Each front motor pod of a drone shows a band of coloured light outward, so that the pilot can tell which way it points. You design the window for that band. Datum: the pod's lower rim, on its upright axis, z up. The pod's skirt has an opening 4.1 mm high from the rim, over 78° to each side of straight outward. Its skin has a radius of 14.25 mm at the rim and 14.45 at the opening's top; its inside is at about 13. A board of 12.6 mm radius, with the lamps on top, lies between z = 0 and 0.8. A screw boss, 4.5 mm across, stands 10.2 mm from the axis straight outward. Another piece closes the pod from below. The lamps must not show as bare points, and the outside must be free of marks. No load but rain of grit from the rotor. 6,000 a year.

Grit and light together point to polycarbonate, in a tinted, light-diffusing grade so that it glows as a band; a tint alone would let the lamps show as points. It is moulded as one curved strip with a wall of about 1.25 mm, close to the pod's own, and bonded into the opening with 0.05 mm of play at its top and ends.

The outer face has a degree of draft. It lies 0.05 mm inside the skin at the rim and about 0.3 mm at the top, so no edge stands out.

The strip is too thin and too visible to take a gate on its face. I add a lug inside, 1.8 mm wide and 1.2 mm high, at the strip's upper edge, and put the gate there. It stands 26° round from straight outward, which clears the screw boss, and it ends 2 mm above the board. The pod hides it.

The model, in FreeCAD:

```python
"""Light strip. z = 0 lies on the pod's axis, 8.5 above its lower rim, which is at z = -8.5; +x points straight outward."""

import math

import FreeCAD as App
import Part
from FreeCAD import Vector

DRAFT = 1
POD_D = 29
POD_H = 8.5
STRIP_H = 4.1
STRIP_ARC = 78
STRIP_GATE = (11.8, 26)  # radius and angle: a lug inside the strip takes the gate, where the vestige stands free


def slope(degrees):
    return math.tan(math.radians(degrees))


def polar(radius, degrees):
    return radius * math.cos(math.radians(degrees)), radius * math.sin(math.radians(degrees))


def pin(d, start, end, draft=0.5):
    """A round post or core pin along z: d across at start, narrowing by its draft towards end."""
    length = end - start
    return Part.makeCone(d / 2, d / 2 - length * slope(draft), length, Vector(0, 0, start))


def oblong(u, v, radius, z, inset=0.0):
    """A closed wire around a rounded rectangle at height z, moved inward by inset."""
    r = radius - inset
    centres = [
        (u[1] - radius, v[0] + radius, -90),
        (u[1] - radius, v[1] - radius, 0),
        (u[0] + radius, v[1] - radius, 90),
        (u[0] + radius, v[0] + radius, 180),
    ]
    arcs = [[Vector(x, y, z) + Vector(*polar(r, angle + turn), 0) for turn in (0, 45, 90)] for x, y, angle in centres]
    edges = []
    for k, arc in enumerate(arcs):
        edges.append(Part.Arc(*arc).toShape())
        edges.append(Part.LineSegment(arc[2], arcs[(k + 1) % len(arcs)][0]).toShape())
    return Part.Wire(edges)


def rib(a, b, thick, start, end, draft=0.5):
    """An upright rib along x from a to b, thick at its root."""
    u, v, radius = (a, b), (-thick / 2, thick / 2), 0.3 * thick
    root = oblong(u, v, radius, start)
    tip = oblong(u, v, radius, end, abs(end - start) * slope(draft))
    return Part.makeLoft([root, tip], True, True)


def strip_sector(play=0.0):
    """The light's window: the outward arc of the skirt, open below."""
    edge, lean = polar(POD_D / 2 - 0.8, STRIP_ARC)[0] + play, 6 * slope(2)
    top = STRIP_H - POD_H - play
    points = [(edge - lean, top - 6), (20, top - 6), (20, top), (edge, top), (edge - lean, top - 6)]
    profile = Part.makePolygon([Vector(x, -20, z) for x, z in points])
    sector = Part.Face(profile).extrude(Vector(0, 40, 0))
    corner = [e for e in sector.Edges if e.CenterOfMass.distanceToPoint(Vector(edge, 0, top)) < 0.01]
    return sector.makeFillet(0.5, corner)


strip = pin(POD_D - 0.6, -POD_H, STRIP_H - POD_H, DRAFT)
strip = strip.cut(pin(25.9, -POD_H - 1, 0, 0.7))
lug = rib(STRIP_GATE[0] - 0.9, POD_D / 2 - 1, 1.8, STRIP_H - POD_H, STRIP_H - POD_H - 1.25, DRAFT)
lug.rotate(Vector(0, 0, 0), Vector(0, 0, 1), STRIP_GATE[1])
strip = strip.fuse(lug).removeSplitter()
strip = strip.common(strip_sector(0.05)).removeSplitter()

result = strip
Part.show(result)
```
